On the shaft of a small coreless motor this gear starts a servo's reduction. From the motor's front face, the 0.8 mm shaft ends at 2.8 mm and carries a straight knurl of 0.86 mm over its crests; the motor's nose reaches 1.0 and a fixed roof lies at 3.0. The mating brass wheel has 47 teeth of module 0.2, 20 degrees, shifted by -0.5, with its axis 5.6 mm away and its face from 2.05 to 2.65. The gear slides into that mesh endwise when the motor is fitted. It passes 2.8 mN m at stall and runs at 24,000 rpm in grease. The yearly need is 30,000.

A centre distance of 5.6 mm at module 0.2 makes 56 teeth in all, so this gear has 9. So few would be undercut, and a shift of +0.5 thickens their roots and matches the wheel's -0.5.

The tooth force is only 2.8 / 0.9 = 3.1 N, so brass is enough. The gear is drilled and parted off drawn pinion rod, with no tooth cutting at all. The root circle is 1.5 mm, which leaves 0.35 mm of wall round the 0.8 mm bore for the knurl to press into.

At 1.5 mm long it reaches past both sides of the 0.6 mm wheel and clears the nose and the roof. The bore is countersunk where the shaft enters, and the teeth are chamfered at the far end, which meets the wheel first.

CAD program (build123d, mm):

```python
"""Motor pinion. Z runs away from the motor; z = 0 is the end where the shaft enters, 1.3 mm from the motor's front face."""

import math
from collections import namedtuple
from build123d import *

PRESSURE_ANGLE = 20
FINE = 0.2
Gear = namedtuple("Gear", "module teeth shift tip_d thinning")  # the thinning of two mates is their backlash
MOTOR_PINION = Gear(FINE, 9, 0.5, 2.32, 0.01)
ROOT_R = 0.35  # modules
TOOTH_CHAMFER = 0.2  # on the pinions' ends that slide into mesh
MOTOR_PINION_L = 1.5
STUB_PRESS = 0.04
EDGE_BREAK = 0.1
MOTOR_SHAFT_D = 0.8


def gear_profile(gear, z=0.0):
    """Involute teeth with rounded roots, and one tooth on +X."""
    module, teeth, shift, tip = gear.module, gear.teeth, gear.shift, gear.tip_d / 2
    angle = math.radians(PRESSURE_ANGLE)
    pitch, round_r = module * teeth / 2, module * ROOT_R
    base, root = pitch * math.cos(angle), pitch + module * (shift - 1.25)
    radial = base > root + 1.25 * round_r  # small gears have radial flanks under the base circle
    foot = max(base, root + round_r)
    involute = lambda a: math.tan(a) - a
    thickness = module * (math.pi / 2 + 2 * shift * math.tan(angle)) - gear.thinning
    half = lambda r: thickness / (2 * pitch) + involute(angle) - involute(math.acos(min(1, base / r)))
    at = lambda r, a: (r * math.cos(a), r * math.sin(a))
    flank = [(r, half(r)) for r in (foot + (tip - foot) * share for share in (0, 0.1, 0.3, 0.65, 1))]
    bulge = round_r * (1 - math.sqrt(0.5))
    fillet_points = [(root, half(foot) + round_r / root), (root + bulge, half(foot) + bulge / root), (root + round_r if radial else foot, half(foot))]
    step = 2 * math.pi / teeth
    edges = []
    for middle in (k * step for k in range(teeth)):
        for side in (-1, 1):
            low, high = ([at(r, middle + side * a) for r, a in points] for points in (fillet_points, flank))
            edges += [Edge.make_three_point_arc(*points) for points in (low, high[:3], high[2:])]
            if radial:
                edges.append(Edge.make_line(low[-1], high[0]))
        edges += [Edge.make_three_point_arc(at(tip, middle - half(tip)), at(tip, middle), high[-1]),
                  Edge.make_three_point_arc(low[0], at(root, middle + step / 2), at(root, middle + step - fillet_points[0][1]))]
    return Face(Wire(edges)).moved(Location((0, 0, z)))


def pinion(gear, z, length, wheel_bore=0.0, stub_l=0.0):
    """A pinion's teeth from z up, chamfered at the top; under a wheel they are cut back to stubs, which bite into its bore."""
    tip_r, top = gear.tip_d / 2, z + length
    with BuildPart(mode=Mode.PRIVATE) as teeth:
        extrude(gear_profile(gear, z), amount=length, dir=(0, 0, 1))
        with BuildSketch(Plane.XZ):
            Polygon((tip_r - TOOTH_CHAMFER, top), (tip_r + TOOTH_CHAMFER, top - 2 * TOOTH_CHAMFER), (tip_r + TOOTH_CHAMFER, top), align=None)
            if stub_l:
                stub_r = (wheel_bore + STUB_PRESS) / 2
                Polygon((stub_r - EDGE_BREAK / 2, z), (2 * tip_r, z), (2 * tip_r, z + stub_l), (stub_r, z + stub_l), (stub_r, z + EDGE_BREAK), align=None)
        revolve(axis=Axis.Z, mode=Mode.SUBTRACT)
    return teeth.part


with BuildPart() as gear:
    add(pinion(MOTOR_PINION, 0, MOTOR_PINION_L))
    with Locations(Rot(180, 0, 0)):
        CounterSinkHole(MOTOR_SHAFT_D / 2, MOTOR_SHAFT_D / 2 + EDGE_BREAK, MOTOR_PINION_L, 90)

result = gear.part
```
